Design the worm wheel that turns a robot's turret, 80 a year. Datum: the wheel's axis and middle plane.

The hardened, polished worm is single-start, right-hand, module 2, 23 mm in pitch diameter, and its axis lies 39.5 mm from the wheel's. The ratio is 28:1. The turret needs 70 N m at 14° a second, and the drive must slip at about 105 N m to survive knocks.

For that, two hardened steel cones on the turret's shaft grip the wheel from both sides, pressed together by 4.8 kN. They have a half angle of 8°, are 39.5 mm in diameter at 7.5 mm from the middle plane, and end 0.7 mm short of it. Flanges on them stand 8.2 mm from the plane on one side and 8.5 mm on the other. The mesh runs in grease.

Sliding under load against hardened steel calls for bronze, both in the teeth and on the cones. At 70 N m the teeth carry 70 / 0.028 = 2.5 kN. A throat of 9.8 mm radius wraps them round the worm and spreads this load.

The wheel is 60.8 mm in outside diameter and 15 mm wide, which fits between the flanges. Its bore is a double cone at the cones' own 8°, narrowest in the middle. With a friction of 0.08 and a mean radius of 19.3 mm it slips at 2 x 4,800 x 0.08 x 0.0193 / sin 8° = 106 N m.

The cones stretch the bronze, so the bore is made 0.08 mm under them. Each cone first stands about 0.3 mm proud and is then drawn home. Some 6.8 mm of metal remains between bore and tooth root.

Throat and cones are turned. At 80 a year the 28 gaps are milled singly, which saves a special hob.

The part in CadQuery (millimetres):

```python
"""Turret wheel."""

import math
import cadquery as cq


def across(width, middle=0):
    return middle - width / 2, middle + width / 2


BOTH = (-1, 1)
PRESSURE_ANGLE = 20
BACKLASH = 0.12  # a quarter of it comes off each flank of the wheel's teeth


class WORM:  # turret, elbow, wrist
    module = 2
    d = 23


class TURRET_SET:
    worm = WORM
    teeth = 28
    width = 15
    faces = across(15)
    cone = (39.5, 8)


THROAT_ADDENDUM, RIM_ADDENDUM = 0.85, 1.2  # in modules: in a wheel's middle and beside its throat
CONE_STRETCH = 0.08  # off a wheel's bore: the cones widen the bronze by this much as the springs are set, and its throat then lies on the worm's centre


def centres(worm, teeth):
    return (worm.d + worm.module * teeth) / 2


def wheel_diameter(worm, teeth, addendum=RIM_ADDENDUM):
    return worm.module * (teeth + 2 * addendum)


def throat_radius(worm):
    return worm.d / 2 - THROAT_ADDENDUM * worm.module


def gap_section(worm, teeth, z):
    """What the worm's thread sweeps out of a right-hand wheel at z, as the two turn together. The gap lies on +X, and its root is round."""
    m, pitch, middle = worm.module, worm.module * teeth / 2, centres(worm, teeth)
    root = middle - math.sqrt((worm.d / 2 + 1.25 * m) ** 2 - z ** 2)
    foot, top = root + m / 2, max(pitch + (RIM_ADDENDUM + 0.1) * m, root + m)

    def swept(r, x, side):
        """The angle at which the thread's flank at x crosses the wheel's circle r."""
        half = math.pi * m / 4 + BACKLASH / 4 - (math.hypot(middle - x, z) - worm.d / 2) * math.tan(math.radians(PRESSURE_ANGLE))
        return (half + side * m / 2 * math.atan2(z, middle - x)) / pitch + abs(math.acos(x / r) - math.sqrt(r * r - x * x) / pitch)

    def flank(r, side):
        return side * max(swept(r, root + (r - root) * k / 60, side) for k in range(60))

    def point(r, angle):
        return r * math.cos(angle), r * math.sin(angle)

    radii = [foot + (top - foot) * k / 2 for k in range(3)]
    right_angles, left_angles = [[flank(r, side) for r in radii] for side in BOTH]
    right = [point(r, a) for r, a in zip(radii, right_angles)]
    left = [point(r, a) for r, a in zip(radii, left_angles)]
    return (
        cq.Workplane("XY", origin=(0, 0, z))
        .moveTo(*left[0])
        .threePointArc(point(root, (left_angles[0] + right_angles[0]) / 2), right[0])
        .threePointArc(right[1], right[2])
        .threePointArc(point(top, (left_angles[2] + right_angles[2]) / 2), left[2])
        .threePointArc(left[1], left[0])
        .close()
        .val()
    )


def tooth_gap(worm, teeth, width):
    """It runs out at the wheel's faces, or in its rim if the wheel is wider than the worm."""
    reach = worm.d / 2 + 1.25 * worm.module
    angle = min(math.asin(min((width / 2 + 0.5) / reach, 1)), math.acos((worm.d / 2 - (RIM_ADDENDUM + 0.2) * worm.module) / reach))
    return cq.Solid.makeLoft([gap_section(worm, teeth, reach * math.sin(angle * k / 4)) for k in range(-4, 5)])


def cone_stations(drive):
    """The two mouths of a wheel's double cone, and its waist between them."""
    low, high = drive.faces
    return low, (low + high) / 2, high


def cone_at(drive, z):
    (d, angle), (low, waist, high) = drive.cone, cone_stations(drive)
    return d - 2 * (high - waist - abs(z - waist)) * math.tan(math.radians(angle))


def clutch_wheel_blank(drive):
    low, waist, high = cone_stations(drive)
    rim = wheel_diameter(drive.worm, drive.teeth) / 2
    bore = [((cone_at(drive, z) - CONE_STRETCH) / 2, z) for z in (high, waist, low)]
    return cq.Workplane("XZ").polyline([(rim, low), (rim, high), *bore]).close().revolve()


blank = clutch_wheel_blank(TURRET_SET)
worm = TURRET_SET.worm
teeth = TURRET_SET.teeth
width = TURRET_SET.width

gap = tooth_gap(worm, teeth, width)
gaps = cq.Workplane("XY").polarArray(0, 180 / teeth, 360, teeth).eachpoint(lambda loc: gap.moved(loc))
throat = cq.Workplane(obj=cq.Solid.makeTorus(centres(worm, teeth), throat_radius(worm)))

result = blank.cut(throat).cut(gaps)
```
